A drone's silencer would hang on its thin exhaust pipe alone, and the engine's shaking would crack that pipe. This part ties the silencer to the crankcase, so that both move together. Take the silencer's axis as origin and look along it. The silencer is a 304 stainless tube, 45 mm outside with a 1 mm wall, about 130 g with its ends and outlet pipe. The crankcase offers a flat boss, square to that axis, from x -98 to -67 and y 33 to 45, with two M4 threads, 10 mm deep, at x -72 and -82, y 39. The silencer runs hot and the engine turns at 12,000 rpm. 50 are wanted a year.

The boss is square to the silencer's axis, so a flat plate reaches from one to the other and is loaded mostly in its own plane, where it is stiff. I laser-cut it from 1.5 mm 304, the same steel as the tube, so the two weld without trouble and grow alike with heat.

One edge is a quarter circle of 45 mm diameter that fits against the tube. It gives 35 mm of weld, which spreads the shaking over the thin wall. From there the plate narrows from 32 mm to 12, the width of the boss. Two 4.5 mm holes, 10 mm apart, take the screws; two of them stop it from turning. The inner corner, where the plate begins to widen, is rounded by 8 mm, because a sharp one would start a crack.

The part in build123d (millimetres):

```python
"""Silencer stay. Welded to the can and screwed to the crankcase, so that the silencer shakes with the engine and not on its header."""

import math
from build123d import *

CLEAR = {2.5: 2.9, 3: 3.4, 4: 4.5, 5: 5.5, 6: 6.6}


def ring(radius, count, first=45):
    return [(radius * math.cos(a), radius * math.sin(a)) for a in (math.radians(first + 360 * k / count) for k in range(count))]


CAN_D = 45
CAN_CAP_T = 1.5
STAY_SCREWS = [(-72, 39), (-82, 39)]
STAY_HALF = 6
ON = (Align.CENTER, Align.CENTER, Align.MIN)


def outline(points, plane=Plane.XY):
    """A polygon of (x, y) or (x, y, corner radius)."""
    with BuildSketch(plane) as sketch:
        Polygon(*[p[:2] for p in points], align=None)
        for p in points:
            if len(p) > 2 and p[2]:
                fillet(sketch.vertices().sort_by_distance((p[0], p[1], 0))[0], p[2])
    return sketch.sketch


def rod(d, z0, z1, at=((0, 0),), place=Location(), mode=Mode.ADD):
    with Locations([place * Pos(x, y, min(z0, z1)) for x, y in at]):
        Cylinder(d / 2, abs(z1 - z0), align=ON, mode=mode)


def drill(d, z0, z1, at=((0, 0),), place=Location()):
    rod(d, z0, z1, at, place, Mode.SUBTRACT)


(near, y), (far, _) = STAY_SCREWS
top, foot = ring(CAN_D / 2, 4, 100)[:2]
with BuildPart() as stay:
    extrude(outline([(0, 0), top, (near + 5, y + STAY_HALF, 8), (far - 4.5, y + STAY_HALF, 3), (far - 4.5, y - STAY_HALF, 3), (near + 16, y - STAY_HALF - 1, 8), foot]), CAN_CAP_T, dir=(0, 0, 1))
    drill(CAN_D, 0, CAN_CAP_T)
    drill(CLEAR[4], 0, CAN_CAP_T, STAY_SCREWS)

result = stay.part
```
